At each end of a toy's three-cell battery pack, one piece must join a single AA cell to a soldered lead. The same piece serves a plus end and a minus end, so 200,000 are needed a year. Measure from the bay's floor and the cell's axis, which is 7.15 mm up. The piece drops into a slot 0.65 mm deep between the end wall and moulded lips, with 6.9 mm free toward the next cell, 7.8 mm on the other side and 14.9 mm up to the door. The lips hold a cell's body 1.65 mm off the wall; its plus pip stands out 1.2 mm. At the minus end a coil spring of 3.8 mm inside diameter must be centred and soldered on. On the side away from the next cell the floor, 1.7 mm thick, has a slot, 3.6 mm wide, at 2.5 mm from the axis, and the wall a recess 2 mm wide and 0.65 mm deep at 4.1 mm, whose upper edge is 9.6 mm up. Current reaches 0.9 A.

The pip ends 1.65 - 1.2 = 0.45 mm from the wall, so a flat plate 0.3 mm thick would never touch it. I press a dimple 0.6 mm high into the plate, on the cell's axis. The pip now meets it, while the flat end of a reversed cell stops 0.75 mm short. The dimple's base is 3.6 mm across, so it also centres the 3.8 mm spring.

At 200,000 a year this is a job for a stamping tool. Phosphor bronze strip is springy enough for a barb and conducts 0.9 A easily; nickel plating keeps the contact clean and takes solder.

The plate is 13.6 mm wide and 12.5 mm high. A tongue 1.6 mm wide and 8 mm long is cut free on three sides and bent out by 4°. A shear cut without width won't do: at so small an angle the tongue's edges stay within the plate's thickness over the lowest 0.3 / tan 4° = 4.3 mm. Held there, only 3.7 mm could spring, and ten times as stiffly. So I punch a slot 0.4 mm wide round the three sides, a little wider than the strip is thick, to spare the punch. The tongue's tip stands 9.5 mm up and catches under the recess's edge at 9.6 mm, so the plate cannot be pulled out with a cell. A 3 mm tag with a 1.1 mm hole passes through the floor for the lead.

The model, in build123d:

```python
"""End contact."""

import math
from functools import cache
from build123d import *

CELL_D = 14.3
CELL_PITCH = 15.2
CONTACT_T = 0.3
CONTACT_H = 12.5
CONTACT_SIDE = 6.8
DIMPLE_D = 2.4
DIMPLE_H = 0.6
BARB_W, BARB_L, BARB_X, BARB_Y, BARB_RISE = 1.6, 8, 4.1, 5.5, 4
BARB_SLOT = 0.4  # punched round a barb's three free sides, so that all its length springs
CONTACT_R, TAG_W, TAG_L, TAG_HOLE_D, TAG_HOLE_Y = 0.5, 3, 3.2, 1.1, -2


def tan(angle):
    return math.tan(math.radians(angle))


def rod(d, a, b, draft=0.0):
    """A round pin from a to b, d across at a, that widens toward b by draft."""
    way = Vector(b) - Vector(a)
    plane = Plane(a, z_dir=way)
    return Solid.make_cone(d / 2, d / 2 + way.length * tan(draft), way.length, plane) if draft else Solid.make_cylinder(d / 2, way.length, plane)


def across(axis, at):
    """The sketch plane square to an axis: (y, z) across "x", (x, z) across "y" and (x, y) across "z"."""
    return {"x": Plane.YZ.offset(at), "y": Plane.XZ.offset(-at), "z": Plane.XY.offset(at)}[axis]


def prism(shape, axis, a, b, draft=0.0):
    """A sketch, or a function that gives it grown by a margin, drawn along an axis from a to b. It widens toward b by draft."""
    ends = [shape(g) for g in (0, abs(b - a) * tan(draft))] if callable(shape) else [shape]
    first = across(axis, a) * ends[0].face()
    if not draft:
        return Solid.extrude(first, Vector(*[(b - a) * (axis == k) for k in "xyz"]))
    return Solid.make_loft([first.outer_wire(), (across(axis, b) * ends[1].face()).outer_wire()], ruled=True)


def outline(corners, grow=0.0):
    """A polygon through corners (u, v) or (u, v, radius), counterclockwise, grown by a margin."""
    turns = []
    for before, here, after in zip(corners[-1:] + corners, corners, corners[1:] + corners):
        a, b = (Vector(here[:2]) - Vector(before[:2])).normalized(), (Vector(after[:2]) - Vector(here[:2])).normalized()
        point = Vector(here[:2]) + (Vector(a.Y, -a.X) + Vector(b.Y, -b.X)) * (grow / (1 + a.dot(b)))
        if len(here) == 2:
            turns.append([point])
            continue
        r, half = max(here[2] + math.copysign(1, a.cross(b).Z) * grow, 0.2), math.acos(a.dot(b)) / 2
        turns.append([point - a * r * math.tan(half), point + (b - a).normalized() * r * (1 / math.cos(half) - 1), point + b * r * math.tan(half)])
    edges = []
    for turn, following in zip(turns, turns[1:] + turns):
        edges += [Edge.make_three_point_arc(*turn)] if len(turn) == 3 else []
        edges.append(Edge.make_line(turn[-1], following[0]))
    return Sketch([Face(Wire(edges))])


def slab(axis, a, b, u, v, draft=0.0, r=None):
    """A block along an axis from a to b that spans u and v at a, widens toward b by draft, and may have round corners."""
    (u0, u1), (v0, v1) = sorted(u), sorted(v)
    corners = [(*p, r) if r else p for p in ((u0, v0), (u1, v0), (u1, v1), (u0, v1))]
    return prism(lambda g: outline(corners, g), axis, a, b, draft)


TAG_X = CELL_PITCH + 2.5
END_CONTACT = [0], [-BARB_X], CELL_PITCH - TAG_X


def contact(cells, barbs, tag_x=None):
    """A plate that stands in the bay's slots, y up from the floor. A dimple meets each cell's plus or centres its spring; barbs catch in the wall."""
    with BuildPart() as plate:
        with BuildSketch():
            with Locations((0, CONTACT_H / 2)):
                RectangleRounded(max(cells) - min(cells) + 2 * CONTACT_SIDE, CONTACT_H, CONTACT_R)
            if tag_x is not None:
                with Locations((tag_x, -TAG_L / 2)):
                    Rectangle(TAG_W, TAG_L)
                with Locations((tag_x, TAG_HOLE_Y)):
                    Circle(TAG_HOLE_D / 2, mode=Mode.SUBTRACT)
        extrude(amount=CONTACT_T)
        for x in cells:
            for z, mode in ((CONTACT_T, Mode.ADD), (0, Mode.SUBTRACT)):
                add(rod(DIMPLE_D, (x, CELL_D / 2, z + DIMPLE_H), (x, CELL_D / 2, z), 45), mode=mode)
        for x in barbs:
            root, tongue = Pos(x, BARB_Y - BARB_L / 2, CONTACT_T / 2), ((-BARB_W / 2, BARB_W / 2), (0, BARB_L))
            add(root * slab("z", -CONTACT_T, CONTACT_T, (-BARB_W / 2 - BARB_SLOT, BARB_W / 2 + BARB_SLOT), (0, BARB_L + BARB_SLOT)), mode=Mode.SUBTRACT)
            add(root * Rot(-BARB_RISE, 0, 0) * slab("z", -CONTACT_T / 2, CONTACT_T / 2, tongue[0], (-0.05, BARB_L)))
    return plate.part


@cache
def make_end_contact():
    return contact(*END_CONTACT)


result = make_end_contact()
```
